- Closes the far end of a foam cutter's table frame, so that hands and foam beads stay away from belts and cables.
- Fits an opening 1040 mm wide and 380 mm high, between two legs and two beams of slotted profile.
- Its outer face lies flush with the frame's outer face.
- All four sides of the opening have an 8 mm slot, its middle 20 mm behind that outer face. M5 slot nuts can sit anywhere along it.
- The panel rests on the lower beam. Frames vary a little, so it needs play at the other three edges.
- Screws are driven from inside the frame.
- Load: its own weight and knocks from shoes and trolleys.
- Indoor workshop with dust; the panel is in view.
- 200 a year.

The panel carries nothing, so 1 mm DC01 sheet is enough, stiffened by a 30 mm flange on all four sides. It is cut by laser, folded and powder-coated.

It measures 1038 x 379 mm. Standing on the lower beam it has 1 mm of play at each side and at the top, to be filled by a washer at each screw.

The flanges also take the screws, so none shows from outside. Six 5.5 mm holes lie 20 mm in from the outer face, on the slots' middle: two at the top, two at the bottom, 500 mm apart, and one in each side. At 30 mm the flange still covers an M5 button head, which reaches to 25 mm.

The bends have a 5 mm inside radius. The flanges stop 7 mm short of each corner, so neighbouring bends do not tear each other. With the play, this leaves an opening of about 8 x 8 mm at each upper corner and 8 x 7 mm at each lower one: too small for a finger, but foam beads would get through. So four soft foam plugs, 12 mm square and 20 mm long, go with each panel, and one is glued into each corner from inside once the panel is screwed down. Being 4 mm wider than the opening, a plug is squeezed in and fills it.

The model, in CadQuery:

```python
"""Rear panel, lying flat: its outer face is on z = 0 with the origin in its middle, Y is up in the frame, and Z points into the frame."""

import cadquery as cq

CLEAR = {3: 3.4, 4: 4.5, 5: 5.5, 6: 6.6, 8: 9}
CELL = 40
HALF, WIDE = CELL / 2, 2 * CELL
WIDTH = 1200
UPPER_Z, LOWER_Z = 670, 210  # middles of the beams
BAY_TOP = UPPER_Z - CELL
BAY_BOTTOM = LOWER_Z + CELL
END_BEAM = WIDTH - 2 * WIDE
PANEL_T, PANEL_FLANGE = 1, 30
LONG_BEND = 5  # inside radius of the side and rear panels, which are folded with a radius punch
PANEL_PLAY = 1  # a panel stands on the lower beam; at its other edges it has this gap, with a washer in it at each screw
REAR_PANEL_W, END_PANEL_H = END_BEAM - 2 * PANEL_PLAY, BAY_TOP - BAY_BOTTOM - PANEL_PLAY


def folded(plane, width, run, high, t, radius):
    """A sheet on z = 0 with a flange folded up along each of two opposite edges."""
    bend, x = radius + t, width / 2
    return (
        cq.Workplane(plane)
        .moveTo(-x, high)
        .lineTo(-x, bend)
        .tangentArcPoint((bend - x, 0), relative=False)
        .lineTo(x - bend, 0)
        .tangentArcPoint((x, bend), relative=False)
        .lineTo(x, high)
        .lineTo(x - t, high)
        .lineTo(x - t, bend)
        .tangentArcPoint((x - bend, t), relative=False)
        .lineTo(bend - x, t)
        .tangentArcPoint((t - x, bend), relative=False)
        .lineTo(t - x, high)
        .close()
        .extrude(run / 2, both=True)
    )


relief = LONG_BEND + 2 * PANEL_T  # foam plugs fill the corner reliefs once it is fitted
piece = folded("XZ", REAR_PANEL_W, END_PANEL_H - 2 * relief, PANEL_FLANGE, PANEL_T, LONG_BEND).union(
    folded("YZ", END_PANEL_H, REAR_PANEL_W - 2 * relief, PANEL_FLANGE, PANEL_T, LONG_BEND)
)

# screw holes in the flanges
end_holes = cq.Workplane("YZ").center(0, HALF).circle(CLEAR[5] / 2).extrude(REAR_PANEL_W, both=True)
long_holes = (
    cq.Workplane("XZ")
    .center(0, HALF)
    .rarray(500, 1, 2, 1)
    .circle(CLEAR[5] / 2)
    .extrude(END_PANEL_H, both=True)
)

result = piece.cut(end_holes).cut(long_holes)
```
